The left arm of a toy robot is rigid from shoulder to fist and is built from shells split on one flat plane, front from rear. Needed is the front half of the upper arm, which links the shoulder shell to the forearm shell. Positions are (outward from the robot's centre plane, height from the floor) with the arm hanging.

The limb's axis passes through (69.3, 205) and runs down and outward, 25 degrees from vertical. The shoulder shell has a screw boss of 5.2 mm at (67.5, 212.5), the forearm shell one at (87.3, 165.3); both stand square to the split and must lock this part. The two shells are shaped to fit round it with 0.15 mm of play. The rear half is screwed on from behind with a 2.6 × 8 screw at (75.5, 188).

A child may pull the fist sideways with 40 N, some 72 mm below the elbow. 100,000 a year.

Half a body of revolution suits a limb that is gripped by other shells: it has no undercut on the split plane and fits a plain two-part mould. I make it in ABS with a 1.6 mm wall.

It is about 64 mm long, so both ends reach well inside their neighbours. The radius is about 13.5 mm below the shoulder and falls to 8.5 mm in the forearm. At the elbow, where it is about 11.3 mm, the pull bends the arm with 40 × 72 = 2,900 N mm. The closed tube sees about 6 MPa there.

Two 5.5 mm holes let the neighbours' bosses pass through. Those bosses keep the arm from turning or sliding out, so shoulder and forearm need no further fastening to it.

Its own boss, 5.2 mm with a 2.05 mm pilot hole, stands 1 mm past the split. It enters the rear half and sets the two to each other.

CAD program (build123d, mm):

```python
"""Left upper arm front."""

import math
from functools import cache
from build123d import *

WALL = 1.6
DRAFT = 1.0
PIN_DRAFT = 0.7
GAP = 0.15  # between shells that hold each other
REACH = 60  # cutters and bosses run this far, past every shell
PILOT_D, CLEAR_D = 2.05, 2.8
BOSS_D, WELL_D, WELL_BOSS_D = 5.2, 5.5, 8.0
SPIGOT_H = 1.0  # each boss enters the well opposite and sets the halves to each other
SEAT = 2.5  # screw heads bear this far from the seam
FRONT = 0
SHOULDER_SCREW = (67.5, 212.5)
UPPER_ARM_AT, UPPER_ARM_ANGLE = (69.3, 205), -65
UPPER_ARM = [(-13.5, 5), (-9.5, 12.5, 6), (2, 14.6, 9), (9, 12, 5), (20, 14, 25), (33, 11.3, 20), (50, 8.5)]
UPPER_ARM_SCREW = (75.5, 188)
FOREARM_SCREWS = [(87.3, 165.3), (85, 140.5)]
CUT = Mode.SUBTRACT


def tan(degrees):
    return math.tan(math.radians(degrees))


def outline(points, r=0.0, grow=0.0, z=0.0):
    """A polygon with round corners, grown all round. A point may give its own radius as a third number."""
    if sum(a[0] * b[1] - a[1] * b[0] for a, b in zip(points, [*points[1:], points[0]])) < 0:
        points = points[::-1]
    spots, count = [Vector(*p[:2], z) for p in points], len(points)
    ways = [spots[(k + 1) % count] - spots[k] for k in range(count)]
    turns = [math.atan2(ways[k - 1].cross(ways[k]).Z, ways[k - 1].dot(ways[k])) for k in range(count)]
    radii = [p[2] if len(p) > 2 else r for p in points]
    legs = [radius * abs(math.tan(turn / 2)) for radius, turn in zip(radii, turns)]
    fits = [min(0.9 * ways[k].length / (legs[k] + legs[(k + 1) % count] + 1e-9), 1) for k in range(count)]
    corners = []
    for k, turn in enumerate(turns):
        a, b = ways[k - 1].normalized(), ways[k].normalized()
        out = (a + b).normalized().cross(Vector(0, 0, 1))
        at = spots[k] + out * (grow / math.cos(turn / 2))
        radius = max(radii[k] * min(fits[k - 1], fits[k]) + math.copysign(1, turn) * grow, 0.2) if radii[k] else 0
        leg = radius * abs(math.tan(turn / 2))
        corners.append((at - a * leg, at - out * math.copysign(radius / math.cos(turn / 2) - radius, turn), at + b * leg))
    edges = []
    for (start, middle, end), following in zip(corners, [*corners[1:], corners[0]]):
        if (start - end).length > 1e-6:
            edges.append(Edge.make_three_point_arc(start, middle, end))
        edges.append(Edge.make_line(end, following[0]))
    return Wire(edges)


def post(at, d, z0=0.0, z1=REACH, draft=-DRAFT):
    """A round post or hole, d across on z0; it narrows by the draft on the way to z1."""
    base = Plane((*at[:2], z0), x_dir=(0.8, 0.6, 0), z_dir=(0, 0, math.copysign(1, z1 - z0)))
    if not draft:
        return Solid.make_cylinder(d / 2, abs(z1 - z0), base)
    return Solid.make_cone(d / 2, d / 2 - abs(z1 - z0) * tan(draft), abs(z1 - z0), base)


def spun(profile, at, angle, grow=0.0, arc=180):
    """Half a body of revolution on z = 0. The profile, (along, radius), lies on the line through at with that angle to x. Its ends are shallow cones, for draft."""
    under = -1 - abs(grow)
    start, end = ((p[0] + way * (p[1] - under) * tan(4 * DRAFT), under, 0) for p, way in ((profile[0], -1), (profile[-1], 1)))
    face = Face(outline([start, *profile, end], 0, grow)).split(Plane.XZ, Keep.BOTTOM)
    return Pos(*at) * Rot(0, 0, angle) * Solid.revolve(face, arc, Axis.X)


def bosses(places, z=0.0):
    """Screw bosses from the level z up to the shell, cored all the way."""
    return [post(at, BOSS_D, z) - post(at, PILOT_D, z, REACH, PIN_DRAFT) for at in places]


def meeting(at):
    """How far past the seam a well reaches, where the boss opposite would be too long."""
    return at[2] if len(at) > 2 else 0


def fastening(side, places):
    """What a half shell gets at its screws: (posts in its room, what stands past its seam, holes). Side 0 has the bosses, side 1 the wells for the heads."""
    if side == 0:
        posts = [boss for at in places for boss in bosses([at], meeting(at) - SPIGOT_H)]
        return posts, [post(at, BOSS_D, 0, -SPIGOT_H, 0) - post(at, PILOT_D, 0, -SPIGOT_H, 0) for at in places if not meeting(at)], []
    holes = [Pos(0, 0, -meeting(at)) * (post(at, WELL_D, SEAT) + post(at, CLEAR_D, 0, SEAT, 0) + post(at, BOSS_D + 2 * GAP, 0, SPIGOT_H, 0)) for at in places]
    return [post(at, WELL_BOSS_D, -meeting(at)) for at in places], [post(at, WELL_BOSS_D, -meeting(at), 0) for at in places if meeting(at)], holes


def screwed(skin, room, side, places, holes=()):
    """A half shell from its skin and its room, with its screw bosses or wells."""
    posts, beyond_seam, wells = fastening(side, places)
    with BuildPart() as hollow:
        add(room)
        add(posts, mode=CUT)
    with BuildPart() as half:
        add(skin)
        add(hollow.part, mode=CUT)
        if beyond_seam:
            add(beyond_seam)
        if wells or holes:
            add([*wells, *holes], mode=CUT)
    return half.part


def upper_arm_body(inset=0.0):
    return spun(UPPER_ARM, UPPER_ARM_AT, UPPER_ARM_ANGLE, grow=-inset)


def passages(side, places):
    """Holes for the bosses of the shell that closes round this one."""
    return [post(at, (BOSS_D, WELL_BOSS_D)[side] + 2 * GAP) for at in places]


def upper_arm_half(side):
    return screwed(upper_arm_body(), upper_arm_body(WALL), side, [UPPER_ARM_SCREW], passages(side, [SHOULDER_SCREW, FOREARM_SCREWS[0]]))


@cache
def make_left_upper_arm_front():
    return upper_arm_half(FRONT)


result = make_left_upper_arm_front()
```
